A slide that carries a work steady runs up and down a dovetail on a gear hobbing machine. One side of the dovetail needs a loose strip, so that the play can be set and wear taken up.

- The dovetail's flank stands at 60° to the direction in which the slide is clamped. Between it and the slide is a gap 10.45 mm thick, 37 mm wide and 520 mm long.
- Three M12 set screws press on the strip, one at mid-length and one 200 mm to either side. They come in along the clamping direction, 30° off square to the strip.
- Nothing else stops the strip from travelling along with the way.
- Up to 6 kN sideways from cutting; slow, occasional movement with a little oil.
- 20 a year.

The screws meet the strip 30° off square. On a plain surface their ends would bear on one edge and push the strip sideways. I therefore sink three flat-bottomed dimples along the screws' own direction, so each end sits flat.

The dimples are 12.2 mm across for the 12 mm screws. That also holds the strip lengthwise, so it needs no end stops. They leave about 2.8 mm of iron at the thinnest point, and each screw presses with some 2 kN if the three share the load.

The strip is 10.4 mm thick, which leaves 0.05 mm of play before the screws are set. It is 30 mm wide, so its edges stay clear of the corners of the gap, and 520 mm long to use the slide's full height. On that face 6 kN is only about 0.4 MPa.

Grey iron slides well on an iron way with little oil. Sawn from continuous-cast bar, it needs only both faces ground and three holes.

CAD program (build123d, mm):

```python
"""Support gib."""

from math import atan2, cos, degrees, radians
from build123d import *

X, Y, Z = Vector(1, 0, 0), Vector(0, 1, 0), Vector(0, 0, 1)
HERE = Location()
CUT = Mode.SUBTRACT


def both(half, middle=0):
    return middle - half, middle + half


def facing(way, x=0, y=0, z=0):
    """A place whose z axis points along way; on a wall its y axis points up."""
    return Plane((x, y, z), x_dir=X if abs(way.Z) > 0.99 else Z.cross(way), z_dir=way).location


PLAY = 0.06  # of running fits
SUPPORT_FRONT = 600
DOVETAIL_X = 560
DOVETAIL_Y = (185, 162)
CARRIER_Y = 215
CARRIER_Z = (1155, 1675)
DOVETAIL_ANGLE = degrees(atan2(DOVETAIL_Y[0] - DOVETAIL_Y[1], SUPPORT_FRONT - DOVETAIL_X))
SUPPORT_GIB_AT = Pos(DOVETAIL_X, DOVETAIL_Y[0] + PLAY, sum(CARRIER_Z) / 2) * Rot(0, 0, -DOVETAIL_ANGLE)
SUPPORT_GIB_SCREWS = [facing(Y, 577, CARRIER_Y - 8, sum(CARRIER_Z) / 2 + z) for z in (-200, 0, 200)]
GIB_T = 12


def block(xs, ys, zs, r=0, along=Axis.Z, mode=Mode.ADD):
    """A block between limits; r rounds its edges along one axis."""
    (x0, x1), (y0, y1), (z0, z1) = sorted(xs), sorted(ys), sorted(zs)
    solid = Solid.make_box(x1 - x0, y1 - y0, z1 - z0, Plane((x0, y0, z0)))
    add(solid.fillet(r, solid.edges().filter_by(along)) if r else solid, mode=mode)


def boss(d, span, *places, mode=Mode.ADD):
    """A cylinder over span along the z axis of each place."""
    solid = Solid.make_cylinder(d / 2, abs(span[1] - span[0]), Plane.XY.offset(min(span)))
    add([solid.moved(at) for at in places or [HERE]], mode=mode)


def bore(d, span, *places):
    boss(d, span, *places, mode=CUT)


with BuildPart() as gib:
    block((0.5, 30.5), (0, GIB_T * cos(radians(DOVETAIL_ANGLE))), both((CARRIER_Z[1] - CARRIER_Z[0]) / 2))
    bore(12.2, (-25, 0), *[SUPPORT_GIB_AT.inverse() * at for at in SUPPORT_GIB_SCREWS])

result = gib.part
```
